Two steel cords run down a soft gripper finger and must end somewhere near its tip. They end in this piece, which is moulded into a block of TPU (50 MPa strong) and never comes out again.

Datum: the block's outer end face. The block is 12.6 mm long from there. The cords are 1.2 mm rope and arrive square to that length, centred 1.8 and 10.8 mm from the datum. Each must hold 800 N in your part. The block is 5.6 mm thick along the cords, which leaves no room for loops or crimped eyes.

Only one cord pulls at a time: 100 N in use, about 210 N at the current limit, 350 N if the motor stalls. The moulder needs something to hold the piece by at the inner end. Food is near, and moisture can creep along the cords. Quantity: 800 a year.

With no room for an eye, the cord has to end inside the part, so it is a plain cross pin with a hole for each cord. Stainless 304 is ductile enough to be squeezed onto the rope and stands the moisture.

The pin is 3 mm in diameter, which gives the swage 3 mm of rope to grip. The loaded half bears on about 6.3 mm of the block: 350 / (3 x 6.3) = 19 MPa on average at stall, and more toward the outer end, of the TPU's 50. The 800 N hold needs a sample pull from each lot.

It is 14 mm long, flush with the block's outer end, so 1.4 mm stands out at the inner end for the mould to hold. The 1.3 mm holes lie 3.2 and 12.2 mm from that inner end and give the rope 0.1 mm to thread through.

Drawn bar already has the diameter; it is faced, chamfered 0.3 mm and drilled in a jig.

CAD program (build123d, mm):

```python
"""Anchor pin. Each cord ends in a cross hole and is swaged there to hold 800 N; the dents of the swage are left undrawn"""

from build123d import *

EDGE = 0.3
CORD_D = 1.2
CORD_U = 4.5
BLOCK_L = 12.6
ANCHOR_D = 3
ANCHOR_L = 14
ANCHOR_U, ANCHOR_HOLE = (BLOCK_L - ANCHOR_L) / 2, CORD_D + 0.1  # its inner end stands out of the block, for the mould to hold
UP = (Align.CENTER, Align.CENTER, Align.MIN)
ANCHOR_HOLES = [ANCHOR_L / 2 - ANCHOR_U + s * CORD_U for s in (-1, 1)]  # from the pin's inner end


def radial(angle, r, z):
    """A place on a round wall, with its z pointing outward."""
    return Rot(0, 0, angle) * Pos(r, 0, z) * Rot(0, 90, 0)


with BuildPart() as pin:
    Cylinder(ANCHOR_D / 2, ANCHOR_L, align=UP)
    chamfer(pin.edges().filter_by(GeomType.CIRCLE), EDGE)
    with Locations(*[radial(0, ANCHOR_D / 2, z) for z in ANCHOR_HOLES]):
        Hole(ANCHOR_HOLE / 2)

result = pin.part
```
